A drone's 0.6 kg battery is strapped against the underside of a carrier that hangs on two brackets. Design the carrier.

Take its centre as datum, with y along the battery.
- The brackets stand on its upper face at y = ±38 mm. Each has a flat foot 30 mm wide and 10 mm long.
- Each foot has two pegs, 2 mm across and 1.4 mm high, at x = ±5 mm, and takes 2.2 mm screws at x = ±10 mm.
- Two straps, 20 mm wide, go round the battery.
- The battery has a soft skin: nothing may stand out of the face that it lies on.
- A hard landing pulls down with 60 N through the straps.
- Outdoor use, low mass, 10,000 a year.

The soft battery decides the face: it must be flat, screws included. Phenolic laminate, 2 mm thick, is drilled, countersunk and routed. Countersinks of 4.8 mm let 4.4 mm screw heads lie 0.2 mm below the surface, and the 1.4 mm pegs end inside the sheet.

The plate is 38.5 × 108 mm, which covers both bracket feet. Between them it narrows to 33 mm.

Each strap has a pair of 22 × 4 mm slots, 22.4 mm apart across the plate. The strap passes over the sheet between them and down round the battery. A 6 mm bridge separates the two pairs.

The straps pull at y = ±14 mm and the brackets hold at ±38 mm, so 30 N at each end makes 720 N·mm. Beside the slots 25 mm of width remains, or 16.7 mm³, which gives 43 MPa.

The part in FreeCAD (millimetres):

```python
"""Battery plate. The battery lies on the countersunk face, z = SHEET_T, which is turned downward."""

import FreeCAD as App
import Part
from FreeCAD import Vector

SIDES = (1, -1)
TAPPING_HOLE = 2.7
COUNTERSINK_D = 4.8
SHEET_T = 2
BRACKET_Y = 38
BRACKET_SCREW_X = 10
BRACKET_PEG_X = 5
BRACKET_PEG_HOLE = 2.3
BATTERY_PLATE, BATTERY_WAIST, BATTERY_END, BATTERY_TAPER, BATTERY_CORNER = (38.5, 108), 33, 19, 7, 5
BATTERY_SLOT, BATTERY_SLOT_AT = (22, 4), (11.2, 14)  # a pair for each 20 mm strap


def four(x, y):
    return [(a * x, b * y) for a in SIDES for b in SIDES]


BATTERY_SCREWS = four(BRACKET_SCREW_X, BRACKET_Y)


def drilled_plate(shape, holes, thickness):
    drills = [Part.makeCylinder(d / 2, thickness, Vector(x, y, 0)) for d, points in holes for x, y in points]
    return shape.cut(drills)


def slot(x, y, thickness):
    """A slot along y, centred on (x, y)."""
    length, width = BATTERY_SLOT
    r, straight = width / 2, (length - width) / 2
    a, b = Vector(x + r, y - straight, 0), Vector(x + r, y + straight, 0)
    c, d = Vector(x - r, y + straight, 0), Vector(x - r, y - straight, 0)
    wire = Part.Wire([
        Part.LineSegment(a, b).toShape(),
        Part.Arc(b, Vector(x, y + length / 2, 0), c).toShape(),
        Part.LineSegment(c, d).toShape(),
        Part.Arc(d, Vector(x, y - length / 2, 0), a).toShape(),
    ])
    return Part.Face(wire).extrude(Vector(0, 0, thickness))


def battery_plate_shape(thickness):
    half, end, waist = BATTERY_PLATE[0] / 2, BATTERY_PLATE[1] / 2, BATTERY_WAIST / 2
    edge = [(half, end), (half, end - BATTERY_END), (waist, end - BATTERY_END - BATTERY_TAPER)]
    side = [(x, -y) for x, y in edge] + edge[::-1]
    outline = side + [(-x, -y) for x, y in side]
    wire = Part.makePolygon([Vector(x, y, 0) for x, y in outline + outline[:1]])
    shape = Part.Face(wire).extrude(Vector(0, 0, thickness))
    corners = [e for e in shape.Edges if e.BoundBox.ZLength > thickness / 2]
    shape = shape.makeFillet(BATTERY_CORNER, corners)
    return shape.cut([slot(x, y, thickness) for x, y in four(*BATTERY_SLOT_AT)])


def battery_plate_holes():
    return [(TAPPING_HOLE, BATTERY_SCREWS), (BRACKET_PEG_HOLE, four(BRACKET_PEG_X, BRACKET_Y))]


plate = drilled_plate(battery_plate_shape(SHEET_T), battery_plate_holes(), SHEET_T)
sink = (COUNTERSINK_D - TAPPING_HOLE) / 2  # depth of a 90 degree countersink
plate = plate.cut([
    Part.makeCone(TAPPING_HOLE / 2, COUNTERSINK_D / 2, sink, Vector(x, y, SHEET_T - sink))
    for x, y in BATTERY_SCREWS
])

result = plate
Part.show(result)
```
